Twin road wheels on a tracked vehicle carry two solid rubber tyres each, and every tyre needs a rim under it. The tyre is a ring of 219.1 mm bore and 50 mm width, bonded on. A 6 mm steel disc, cut to suit the rim's bore, is welded in flush with one end and joins the rim to the hub. On half of the rims a 3 mm ring, 228 mm outside and 178 mm inside, is welded to the other end. On a kerb a single tyre may have to carry 3.6 kN. Wheels run in mud, water and grit, and 400 rims are needed a year.

A standard 219.1 mm tube has the tyre's bore as its nominal size, so the rim is a slice of tube and needs no rolling, seam or turning. It is sawn 52 mm long, which leaves 1 mm beyond the tyre at each end. The tube's diameter may be 1% off, or 2.2 mm. A large tube only stretches the rubber a little, but the smallest would leave a gap of 1.1 mm all round, too wide for a sound bond. So each length is measured with a girth tape before it is sawn, and is used only if it is at least 219 mm across.

The wall is 4.5 mm. The load's middle lies 20 mm from the disc's face. Taken as a plain strip 100 mm wide that sticks out from the disc, the wall sees 3,600 × 20 / 337 = 213 MPa. That is below the 235 MPa yield of S235, and the closed ring shares the load further round. The same mild steel as the disc makes an easy weld. There are no holes or steps, so either end can take the disc.

The model, in build123d:

```python
"""Wheel rim."""

import math
from build123d import *

RIM_D = 219
RIM_T = 4.5
RIM_B = 52


def drill(holes):
    """Cuts the holes out of the part in hand; threads stand at their major diameter."""
    cutters = []
    for hole in holes:
        start, lead = Plane(hole.at, z_dir=hole.along), 2
        cutters.append(Solid.make_cylinder(hole.d / 2, (hole.thread or hole.depth) + lead, start.offset(-lead)))
        if 0 < hole.thread < hole.depth:
            cutters.append(Solid.make_cylinder((hole.d - hole.pitch) / 2, hole.depth - hole.thread, start.offset(hole.thread)))
        if hole.sink:
            cutters.append(Solid.make_cone(hole.sink / 2, 0, hole.sink / 2, start))
    add(cutters, mode=Mode.SUBTRACT)


def stepped(start, outside, inside=(), edge=0.5):
    """Half section of a round piece along Z. Steps are (diameter, up to z), or (diameter, up to z, diameter there) for a cone. Square edges are chamfered."""
    def flank(steps):
        ends = [start, *(step[1] for step in steps)]
        return [p for z, (d, to, *last) in zip(ends, steps) for p in (Vector(d / 2, z), Vector((last[0] if last else d) / 2, to))]

    rim = flank(outside) + flank(inside or [(0, outside[-1][1])])[::-1]
    rim = [p for p, q in zip(rim, rim[1:] + rim[:1]) if (p - q).length > 1e-6]
    corners = []
    for a, p, b in zip(rim[-1:] + rim, rim, rim[1:] + rim[:1]):
        into, out = p - a, b - p
        sharp = edge and p.X > 0 and into.normalized().cross(out.normalized()).Z > 0.99 and min(into.length, out.length) > 2.4 * edge
        corners += [p - into.normalized() * edge, p + out.normalized() * edge] if sharp else [p]
    with BuildSketch(Plane.XZ) as section:
        Polygon(*[(p.X, p.Y) for p in corners], align=None)
    return section.sketch


def mitre_plane(z, angle):
    return Plane((0, 0, z), z_dir=(-math.sin(math.radians(angle)), 0, math.cos(math.radians(angle))))


size = (RIM_D, RIM_T)
start = 0
end = RIM_B
holes = ()
cope = None
mitre = 0

with BuildPart() as tube:
    revolve(stepped(start - size[0] * bool(mitre), [(size[0], end)], [(size[0] - 2 * size[1], end)], 0), Axis.Z)
    if mitre:
        split(bisect_by=mitre_plane(start, mitre))
    if cope:
        with Locations((cope[1], 0, 0)):
            Cylinder(cope[0] / 2, 2 * size[0], rotation=(90, 0, 0), mode=Mode.SUBTRACT)
    if holes:
        drill(holes)

result = tube.part
```
